Mud and fingers must be kept away from the rubber tracks of a small robot, with one fender over each. The hull's side has six M4 threads, 116 mm apart and symmetrical about the hull's middle, 184 mm above the floor; measured from that side, the track runs from 16 to 100 mm out, its top reaches 180 mm above the floor, and its ends lie 344 mm ahead of the middle and 345 mm behind. The fender may reach 135 mm out from the hull and 425 mm either way from the middle, takes knocks from door frames but no steady load, and is needed 200 times a year.

A single 2 mm sheet of 5052 does this for the track's upper run only, laser-cut and folded, with no welding. A 21 mm flange lies on the hull, the top stands 13 mm clear of the track, and a skirt hangs down 29 mm, 4 mm outside it. The ends slope down by 42° to 368 mm from the middle, beyond the track at both ends.

Fingers are not kept away everywhere. Below the skirt, 166 mm above the floor, the track is open, and under each end flap a mouth of about 30 mm narrows to 13 to 16 mm over the track, which can draw a finger in as it runs. Before the fender is made, a 50 mm hand-crush warning sign, which the model still lacks, must be added on its top at each end, and the manual must have the drive isolated before hands come near.

The end flaps stop 2.5 mm short of skirt and flange, so each fold can be made freely.

The skirt hides the six screws. It therefore has an 8 mm hole opposite each, which passes an M4 button head of 7.6 mm and then the driver.

Both ends are alike, so the same piece turned round fits the other side. The skirt's lower edge is where hands will touch, so it is broken after folding. So are its sloping ends and the end flaps' edges. The skirt's 43° points, if rounded by only 1 mm, and the flaps' corners, if left square, can cut a hand or a leg; all these corners are therefore rounded to 5 mm. The skirt then ends 360 mm from the middle, still 15 mm beyond the track.

The model, in CadQuery:

```python
"""Fender for the hull's side at -y. x = 0 is the hull's middle, y = 0 the face of the hull's side, and z = 0 the fender's own top, 195 above the floor. HULL_Y and FENDER_Y count from the hull's middle."""

from math import atan2, cos, sin, tan
import cadquery as cq

CLEAR = {3: 3.4, 4: 4.5, 5: 5.5, 6: 6.6}
HULL_Y = 140
FENDER_T, FENDER_TOP, FENDER_Y, FENDER_X, FENDER_TIP, FENDER_LOW = 2, 195, 246, 336, 368, 166
FENDER_SCREWS, FENDER_SCREW_Z = [116 * (k - 2.5) for k in range(6)], 184
FENDER_R = 5  # of the skirt's points and the end flaps' corners; their edges are broken after folding

t, width, drop = FENDER_T, FENDER_Y - HULL_Y, FENDER_TOP - FENDER_LOW
slope = atan2(drop, FENDER_TIP - FENDER_X)
flat = FENDER_X - 2 * t * tan(slope / 2)


def on_bend(r, angle):
    """A point of the end flap's bend, at an angle from the vertical."""
    return flat + r * sin(angle), r * cos(angle) - 2 * t


fender = (
    cq.Workplane("YZ")
    .moveTo(0, -21)
    .lineTo(0, -2 * t)
    .tangentArcPoint((-2 * t, 0), relative=False)
    .lineTo(2 * t - width, 0)
    .tangentArcPoint((-width, -2 * t), relative=False)
    .lineTo(-width, -drop)
    .lineTo(t - width, -drop)
    .lineTo(t - width, -2 * t)
    .tangentArcPoint((2 * t - width, -t), relative=False)
    .lineTo(-2 * t, -t)
    .tangentArcPoint((-t, -2 * t), relative=False)
    .lineTo(-t, -21)
    .close()
    .extrude(flat, both=True)
)

skirt = (
    cq.Workplane("XZ")
    .workplane(offset=width - t)
    .polyline([
        (FENDER_X + 6, -2 * t - 1),
        (FENDER_TIP, -drop),
        (-FENDER_TIP, -drop),
        (-FENDER_X - 6, -2 * t - 1),
    ])
    .close()
    .extrude(t)
    .edges("<X or >X")
    .fillet(FENDER_R)
)

end = (
    cq.Workplane("XZ")
    .workplane(offset=2 * t + 0.5)
    .moveTo(flat, 0)
    .threePointArc(on_bend(2 * t, slope / 2), on_bend(2 * t, slope))
    .lineTo(FENDER_TIP, -drop)
    .lineTo(FENDER_TIP - t * sin(slope), -drop - t * cos(slope))
    .lineTo(*on_bend(t, slope))
    .threePointArc(on_bend(t, slope / 2), (flat, -t))
    .close()
    .extrude(width - 4 * t - 1)
    .edges()
    .filter(lambda e: e.Center().x > FENDER_TIP - t and e.Length() < t + 0.1)
    .fillet(FENDER_R)  # the end flaps' corners
)

fender = fender.union(skirt).union(end).union(end.mirror("YZ"))

for y, d in ((0, CLEAR[4]), (t - width, 8)):  # the holes in the skirt pass screws and driver
    fender = fender.cut(
        cq.Workplane("XZ")
        .workplane(offset=-y)
        .pushPoints([(x, FENDER_SCREW_Z - FENDER_TOP) for x in FENDER_SCREWS])
        .circle(d / 2)
        .extrude(t)
    )

result = fender
```
